On the wheel axle of a tractor gearbox, a part is needed to hold the large gear at its distance from the tail bearing. Positions count from the gear's end face, toward the bearing.

- The shaft is 25.01 mm in diameter here.
- The gear's bore is 34 mm with a 0.5 mm chamfer, and its keyway reaches 20.3 mm from the axis.
- The bearing's inner ring begins at 18 mm and is about 32 mm across at its face.
- A second gear turns close by. Its axis is 104 mm away, its tip radius is 87 mm, and its teeth lie from 4 to 16 mm.
- When the wheel is dragged sideways, up to 1,790 N passes from the bearing to the gear.
- It turns with the shaft, in oil, at up to 120 rpm. Build rate: 120 a year.

The neighbouring gear comes within 104 − 87 = 17 mm of this axis, yet the face to be supported starts outside a 35 mm circle. A plain sleeve can't do both, so the spacer has a collar and a neck.

The collar is 42 mm across and 2.5 mm long. It bears on the gear outside the chamfered bore, covers the end of the keyway, whose key is held by a closed seat in the shaft, and ends 1.5 mm before the other gear's teeth. The neck is 30.5 mm across, leaving 1.75 mm to those teeth, and it presses only on the bearing's inner ring.

It is turned and bored from C45 bar and faced to 18 mm. The 25.1 mm bore slides over the shaft. The neck's section is 236 mm², so 1,790 N makes under 8 MPa. The collar is stressed more, as it carries this load outward from the neck to the gear's face. Even if it bore only at its rim, 5.5 mm outside the neck, it would bend at about 100 MPa, a third of C45's yield strength.

The model, in build123d:

```python
"""Gear spacer. Z runs along the axle from the wheel's middle: the gear's end face is at 94, and the bearing begins at 112."""

from build123d import *

BEARINGS = {6004: (20, 42, 12), 6005: (25, 47, 12), 6206: (30, 62, 16), 6207: (35, 72, 17)}  # ISO 15
CASE_OUT = 112
WHEEL_GEAR_END = 94


def half_section(start, outside, inside=(), edge=0.5):
    """The section of a turned piece: its steps as (diameter, z at which it ends), with the corners chamfered."""
    def side(steps):
        ends = [start, *(z for _, z in steps)]
        return [(d / 2, z) for (d, _), span in zip(steps, zip(ends, ends[1:])) for z in span]

    corners = [Vector(p) for p in side(outside) + side(inside or [(0, outside[-1][1])])[::-1]]
    points = []
    for before, p, after in zip(corners[-1:] + corners, corners, corners[1:] + corners[:1]):
        a, b = before - p, after - p
        sharp = p.X > 0 and b.cross(a).Z > 0 and min(a.length, b.length) > 1.5 * edge > 0
        points += [p + a.normalized() * edge, p + b.normalized() * edge] if sharp else [p]
    return Plane.XZ * Face(Wire.make_polygon(points))


with BuildPart() as spacer:
    revolve(half_section(WHEEL_GEAR_END, [(42, WHEEL_GEAR_END + 2.5), (30.5, CASE_OUT)], [(BEARINGS[6005][0] + 0.1, CASE_OUT)], edge=0.3), Axis.Z)

result = spacer.part
```
